The mat cleans the room air that a fan blows into a control cabinet: class G4, at least 15 m³/h, through an opening about 78 mm square with round corners. Pressure is scarce; keep the clean mat below 20 Pa.

It lies in a tray. Datum: tray centre, z inward, mm.
- An endless rib round the opening supports it at z = 10.5. The cover's slats press on it at z = 4.
- Tray walls: x = ±43.8; y = ±44.3, but only ±42.5 where |x| exceeds 26.
- Four small nibs at x = ±8, y = ±43 should grip its edges.
- The cover's side ears reach in beside it, to x = ±40.3 at y = -35 and ±39.8 at y = 39.

Staff change it by hand and will not look which way round it goes. 60,000 are fitted each year, spares apart.

Class G4 at little pressure calls for an open, heat-bonded polyester fleece, 150 g/m², stocked as felt. At 15 m³/h through about 5,750 mm² the air moves at 0.72 m/s. A fleece rated 20 Pa at 1 m/s then costs about 15 Pa. It is cut from the roll with a steel-rule die, so any plain outline costs the same.

The thickness is 8 mm. Between slats and rib it has 6.5 mm, so it is squeezed by 19% and seals all round the opening.

It measures 87 mm across its middle both ways, 0.3 to 0.4 mm more than the nibs allow on each side, so they hold it while the cover is open. All four edges bow on a 185 mm radius. At y = 39 the edge has fallen to x = 39.3, clear of the ears there. Because all four sides are alike, it fits whichever way it is turned.

The model, in CadQuery:

```python
"""Filter mat. Its outer face is at z = 0 here, but at z = 4 in the tray with the cover shut."""

import math

import cadquery as cq

MAT, MAT_T, MAT_R = 87, 8, 2  # drawn unsqueezed
MAT_BOW = 185  # its edges fall away to clear the cover's side ears, whichever way it is turned

half = MAT / 2
bow_centre = MAT_BOW - half  # distance of each bowed edge's centre beyond the middle
corner = (math.sqrt(2 * MAT_BOW**2 - bow_centre**2) - bow_centre) / 2  # where two bowed edges meet

mat = (
    cq.Workplane("XY")
    .moveTo(corner, -corner)
    .threePointArc((half, 0), (corner, corner))
    .threePointArc((0, half), (-corner, corner))
    .threePointArc((-half, 0), (-corner, -corner))
    .threePointArc((0, -half), (corner, -corner))
    .close()
    .extrude(MAT_T)
    .edges("|Z")
    .fillet(MAT_R)
)

result = mat
```
